Seventeen tape feeders, each 14 mm wide, 270 mm long and 0.7 kg, stand side by side on this seat at a pitch of 14.7 mm. For other products fewer of them stand further apart, up to 24 mm. Measure from the plane that their noses meet, and from the surface they stand on.

Each feeder has a sprung latch pin, 4 mm thick, which reaches 3 mm below that surface, 262 mm before the plane. Spent tape drops down 24 mm before it. An upright plate is screwed on 14 mm behind the plane, with four M5 screws 75 mm apart and 8 mm below the surface. The shelf underneath holds the seat with M6 screws from below, 97.5 mm to each side, 70 and 230 mm before the plane; their holes have play for alignment. Operators swap feeders daily. 240 a year.

Feeders must slide in at any pitch and always stop at the same depth, so nothing on the seat may be tied to one feeder's place. It is a plain flat plate of 6061, 260 × 299 × 15 mm, milled and anodised against wear. Seventeen feeders need 16 × 14.7 + 14 = 249 mm of its width.

A single groove right across takes all the latch pins. It is 4 mm deep for pins that reach 3 mm, and 6 mm wide, so that they drop in easily. Only its front edge holds them, with 0.05 mm of play, and that edge fixes how far a feeder can creep back.

A slot of 250 × 12 mm lets the spent tape fall through at any pitch. Four M6 threads go through the plate, and four M5 threads in its rear edge hold the upright.

The part in CadQuery (millimetres):

```python
"""Feeder seat."""

import cadquery as cq

SEAT_HALF, SEAT_L, SEAT_T = 130, 285, 15
SEAT_SCREWS = [(x, y) for x in (-97.5, 97.5) for y in (-230, -70)]
FEEDER_L = 270
FEEDER_STOP_Y = 14
FEEDER_STOP_SCREWS = [(x, -8) for x in (-112.5, -37.5, 37.5, 112.5)]
LATCH_Y, LATCH_PIN, LATCH_GROOVE = 8 - FEEDER_L, 4, (6, 4)  # each feeder's sprung pin drops into a groove across the seat, at any pitch


def make_feeder_seat():
    edge = LATCH_Y - LATCH_PIN / 2 - 0.05
    return (
        cq.Workplane("XY")
        .moveTo(0, (FEEDER_STOP_Y - SEAT_L) / 2)
        .rect(2 * SEAT_HALF, SEAT_L + FEEDER_STOP_Y)
        .extrude(-SEAT_T)
        .moveTo(0, -24)
        .slot2D(250, 12)
        .cutThruAll()
        .pushPoints(SEAT_SCREWS)
        .circle(6 / 2)
        .cutThruAll()
        .moveTo(0, edge + LATCH_GROOVE[0] / 2)
        .rect(2 * SEAT_HALF, LATCH_GROOVE[0])
        .cutBlind(-LATCH_GROOVE[1])
        .copyWorkplane(cq.Workplane("XZ", origin=(0, FEEDER_STOP_Y, 0)))
        .pushPoints(FEEDER_STOP_SCREWS)
        .circle(5 / 2)
        .cutBlind(FEEDER_STOP_Y)
    )


result = make_feeder_seat()
```
